If control fails, this part stops a robot's turntable just past ±170°. Heights are from the floor, x is the distance behind the slewing axis and y is across.

It seats on a face at x = 175, with M10 threads at y = ±34 and 12 mm dowel holes at y = ±56, all at height 80. The bay there spans y ±81 and heights 62 to 137, and is shut at x = 195. A slot of y ±30 leads up through its roof at 152. Above 186 the turntable's skirt turns at radius 181, and other parts of it pass above height 214.

A lug 22 wide sweeps radius 181 to 197 from height 179 up. It meets a bought pad on either side of the stop, 32 high, 10 wide and 10 thick, on two M3 screws 20 apart. The drive can push with 1,225 N m; that must do no harm. A runaway brings 850 J and may ruin the part, but must end within about 30 mm. 1,200 a year.

Ordinary contact must stay elastic, while a runaway has to be swallowed by bending. That calls for a ductile steel post: S355, from 19 mm plate.

The drive pushes with 1,225 / 0.189 = 6.5 kN at height 194. The post tapers from 36 wide at its root, height 95, to 20 at height 160. Stress then stays between about 155 and 185 MPa along it, so in a runaway the whole taper yields and not one spot. 850 J over 30 mm is a mean of 28 kN.

The outline is cut by laser and then milled all round, since a burnt edge could start a crack where the steel stretches. An 8 mm radius eases the root.

The head is thinned to 10 mm and clears the skirt by 3. Stress is highest at the inside corner where the thinning begins, at height 175: 185 MPa from the drive, and past yield in a runaway. If it were sharp, a crack could start in it and cost the head, so it has a 3 mm radius; that ends at height 178, still below lug and skirt. The foot is a bar 142 long with sunk M10 heads; its two dowels, 112 apart, take the turning moment. M3 threads on both flanks of the head hold the pads.

The model, in build123d:

```python
"""J1 stop. A tapered post with a buffer on each side of its head; the turntable's lug meets them 100 above its root, just past each end of the range.

The drive's peak torque stresses it to 185 MPa. A runaway at full speed, reach and load (850 J with the rotor) bends it all along its taper:
the head goes 30 aside at 31 kN and leans 33 degrees, still in the lug's path, and the milled flanks stretch by 15%. It is then replaced."""

from math import atan2, degrees
from typing import NamedTuple
from build123d import *

X, Y, Z = Vector(1, 0, 0), Vector(0, 1, 0), Vector(0, 0, 1)
CUT = Mode.SUBTRACT
CENTRE = [(0, 0)]


class Hole(NamedTuple):
    """Equal round holes, square to a plane; mouth and floor are measured along its normal."""
    plane: Plane
    at: list
    d: float
    mouth: float
    floor: float
    kind: str = "plain"  # plain, tap, fit, or a slot along the radius
    lead: float = 0  # chamfer at the mouth
    fine: float = 0  # the pitch of a fine thread
    pointed: bool = False  # drawn with the drill's point

    @property
    def pitch(self):
        return self.fine or PITCH[self.d]

    @property
    def way(self):
        """1 if the mouth opens along the plane's normal, else -1."""
        return 1 if self.mouth > self.floor else -1

    def places(self, lift=0):
        """A place at each mouth, with z pointing out of the hole."""
        return [self.plane.location * Pos(u, v, self.mouth + self.way * lift) * Rot(90 - 90 * self.way, 0, 0) for u, v in self.at]

    def then(self, d, floor, kind="plain", lead=0):
        """The holes that go on from the floor of these."""
        return Hole(self.plane, self.at, d, self.floor, floor, kind, lead)

    def flipped(self):
        return self._replace(mouth=self.floor, floor=self.mouth)


def facing(normal, origin=(0, 0, 0), x=X):
    return Plane(origin, x_dir=x, z_dir=normal)


def grid(us, vs):
    return [(u, v) for u in us for v in vs]


def both(size):
    return -size, size


PLAN = Plane.XY  # (x, y), measured along z
END = Plane.YZ  # (y, z), measured along x
PITCH = {2: 0.4, 3: 0.5, 4: 0.7, 5: 0.8, 6: 1, 8: 1.25, 10: 1.5, 12: 1.75}
CLEAR = {2: 2.4, 3: 3.4, 4: 4.5, 5: 5.5, 6: 6.6, 8: 9, 10: 11}
SUNK_HEAD = {3: 6.72}
STOP_DOWEL = (12, 40)
DOWEL_FLOAT = 1  # each way along the radius, in a slot for a dowel; this part has none
BUFFER_BACK = 3


class Buffer(NamedTuple):
    """Polyurethane pad on a steel back, held by two sunk screws. It stands on z = 0, and its length lies along x."""
    length: float
    width: float
    thick: float
    screw: float
    flush: bool = False  # the screws' heads are countersunk in the back

    @property
    def sinks(self):
        return Hole(PLAN, grid(both(self.length / 2 - 6), [0]), 7 if self.flush else 6.2, self.thick, BUFFER_BACK)

    @property
    def bolts(self):
        return self.sinks.then(CLEAR[3], 0, lead=self.flush * (SUNK_HEAD[3] - CLEAR[3]) / 2)

    def threads(self, seat):
        return Hole(Plane(seat), self.sinks.at, 3, 0, -6.5, "tap")


J1_BUFFER = Buffer(32, 10, 10, 8)
STOP_X, STOP_T, STOP_HALF, STOP_Z, STOP_BLEND = 175, 19.05, 71, (65, 95), 8
POST_ROOT, POST_HALF, POST_KNEE, POST_END, HEAD_X, HEAD_FROM, HEAD_BLEND = 18, 10, 160, 210, 184, 175, 3
STOP_MIDDLE, STOP_FACE = sum(STOP_Z) / 2, STOP_X + STOP_T
STOP_THREADS = Hole(END, grid(both(34), [STOP_MIDDLE]), 10, STOP_X, STOP_X - 19, "tap")
STOP_SINKS = Hole(END, STOP_THREADS.at, 17.5, STOP_FACE, STOP_FACE - 10.5)
STOP_BOLTS = STOP_SINKS.then(CLEAR[10], STOP_X)
BASE_PINS = Hole(END, grid(both(56), [STOP_MIDDLE]), STOP_DOWEL[0], STOP_X, STOP_X - 21, "fit")
STOP_PINS = BASE_PINS._replace(mouth=STOP_FACE, floor=STOP_X)
J1_BUFFER_SEATS = [facing(way * Y, ((HEAD_X + STOP_FACE) / 2, way * POST_HALF, POST_END - J1_BUFFER.length / 2), Z).location for way in both(1)]
J1_BUFFER_THREADS = [J1_BUFFER.threads(seat) for seat in J1_BUFFER_SEATS]


def drill(*holes):
    for hole in holes:
        if hole.kind == "slot":
            prism(hole.plane, dowel_slot(hole), hole.mouth, hole.floor, mode=CUT)
            continue
        with Locations(*hole.places()):
            Cylinder(hole.d / 2, abs(hole.mouth - hole.floor), align=(Align.CENTER, Align.CENTER, Align.MAX), mode=CUT)
            if hole.lead:
                Cone(hole.d / 2, hole.d / 2 + hole.lead, hole.lead, align=(Align.CENTER, Align.CENTER, Align.MAX), mode=CUT)
            if hole.pointed:
                with Locations((0, 0, -abs(hole.mouth - hole.floor))):
                    Cone(0, hole.d / 2, 0.3 * hole.d, align=(Align.CENTER, Align.CENTER, Align.MAX), mode=CUT)


def dowel_slot(hole):
    with BuildSketch(mode=Mode.PRIVATE) as slot:
        for u, v in hole.at:
            with Locations((u, v)):
                SlotCenterToCenter(2 * DOWEL_FLOAT, hole.d, degrees(atan2(v, u)))
    return slot.sketch


def prism(plane, sketch, start, end, taper=0, mode=Mode.ADD):
    """A sketch, laid on the plane at start and drawn out to end."""
    for face in (plane.offset(start) * sketch).faces():
        extrude(face, abs(end - start), plane.z_dir * (1 if end > start else -1), taper=taper, mode=mode)


def outline(points, radius=0):
    with BuildSketch(mode=Mode.PRIVATE) as shape:
        area = sum(a[0] * b[1] - b[0] * a[1] for a, b in zip(points, [*points[1:], points[0]]))
        Polygon(*(points if area > 0 else points[::-1]), align=None)
        if radius:
            fillet(shape.vertices(), radius)
    return shape.sketch


def panel(width, height, radius=0, at=CENTRE):
    with BuildSketch(mode=Mode.PRIVATE) as shape:
        with Locations(*at):
            if 2 * radius >= min(width, height):
                SlotOverall(max(width, height), min(width, height), rotation=90 * (height > width))
            elif radius:
                RectangleRounded(width, height, radius)
            else:
                Rectangle(width, height)
    return shape.sketch


def between(u0, u1, v0, v1, radius=0):
    return panel(abs(u1 - u0), abs(v1 - v0), radius, [((u0 + u1) / 2, (v0 + v1) / 2)])


def stop_foot():
    return between(*both(STOP_HALF), *STOP_Z, STOP_MIDDLE - STOP_Z[0])


def stop_outline():
    with BuildSketch(mode=Mode.PRIVATE) as plan:
        half = [(POST_ROOT, STOP_Z[1]), (POST_HALF, POST_KNEE), (POST_HALF, POST_END)]
        add(stop_foot())
        add(outline(half + [(-y, z) for y, z in half[::-1]]))
        for way in both(1):
            for (y, z), radius in zip(half, (STOP_BLEND, 60, 1)):
                fillet(plan.vertices().sort_by_distance((way * y, z))[0], radius)
    return plan.sketch


with BuildPart() as stop:
    prism(END, stop_outline(), STOP_X, STOP_FACE)
    prism(END, between(*both(POST_ROOT), HEAD_FROM, POST_END), STOP_X, HEAD_X, mode=CUT)  # room for the turntable's skirt
    fillet(stop.edges().sort_by_distance((HEAD_X, 0, HEAD_FROM))[0], HEAD_BLEND)  # the most stressed corner, where a crack could start
    drill(STOP_SINKS, STOP_BOLTS, STOP_PINS, *J1_BUFFER_THREADS)

result = stop.part
```
